We need a spring that swings a pruner's lever open by 44° after every squeeze, even while the blade is stuck in wood.

Datum: the lever's pivot, X rearward, Y up, tool shut, mm. The pivot's fixed sleeve is 8.04 across and can serve as a support. Round it there is a slot 7.2 wide, with 8.5 of free radius. In the body a ledge faces down at Y 6, from X 9.4 to the rear. On the lever a lip faces up at Y -5.6, from X 9.4 to 13.7, and turns down with it.

The lever's own weight takes up to 48 N·mm, so leave at least 70 N·mm when fully open. Stay under 250 N·mm when shut, for weak hands. Aim at tens of thousands of strokes, with grease and some rain. 100,000 springs a year.

Two ledges either side of a sleeve suit a torsion spring, with the sleeve as its arbor. It is coiled from 1.2 mm spring steel wire, stress relieved and phosphated.

About 4.5 turns at 10 mm mean diameter leave 8.8 mm inside, close round the sleeve, and take 6.8 mm of the slot's 7.2. Both legs are 13 mm long and point rearward when the tool is shut. One bears under the body's ledge, the other on the lever's lip, just inside its end.

The rate is about 2.44 N·mm a degree (E d⁴ / 64 D n for each radian, legs included). With 40° of wind left when open, the spring gives about 98 N·mm there and 205 N·mm shut. The model shows it shut, wound by 84°. It must be coiled to its free shape instead: about 4.3 turns at 10.5 mm mean diameter, with the legs 86° apart.

Shut, the wire bends to 32 x 205 / (π x 1.2³) = 1210 MPa before the coil's curvature and the supports add their share. That is near the limit, so it needs high-grade wire and a life test.

The model, in CadQuery:

```python
"""Opening spring, as wound in the shut tool. The pivot's sleeve is the coil's arbor.

The first leg bears under the body's ledge, the second on the lever's lip.
The origin is on the pivot's axis, midway across the slot. Turn the model 182° about Z to bring it to the tool's X and Y.
"""

from math import cos, radians, sin
import cadquery as cq

OPENING_SPRING = dict(wire=1.2, r=5, pitch=1.25, wound=1618, first=13, second=13)


def polar(length, angle):
    return cq.Vector(length * cos(radians(angle)), length * sin(radians(angle)), 0)


def spring_path(r, pitch, wound, first, second, **_):
    """The wire's centre line: the first leg runs along +X into the bottom of a right-hand coil about Z."""
    height = pitch * wound / 360
    helix = cq.Wire.makeHelix(pitch, height, r, center=cq.Vector(0, 0, -height / 2))
    coil = helix.rotate(cq.Vector(0, 0, 0), cq.Vector(0, 0, 1), -90).Edges()[0]
    start, end = coil.startPoint(), coil.endPoint()
    return cq.Wire.assembleEdges(
        [
            cq.Edge.makeLine(start - polar(first, 0), start),
            coil,
            cq.Edge.makeLine(end, end + polar(second, wound)),
        ]
    )


sizes = OPENING_SPRING

path = spring_path(**sizes)
result = (
    cq.Workplane("YZ", origin=path.startPoint().toTuple())
    .circle(sizes["wire"] / 2)
    .sweep(path, transition="transformed")
)
```
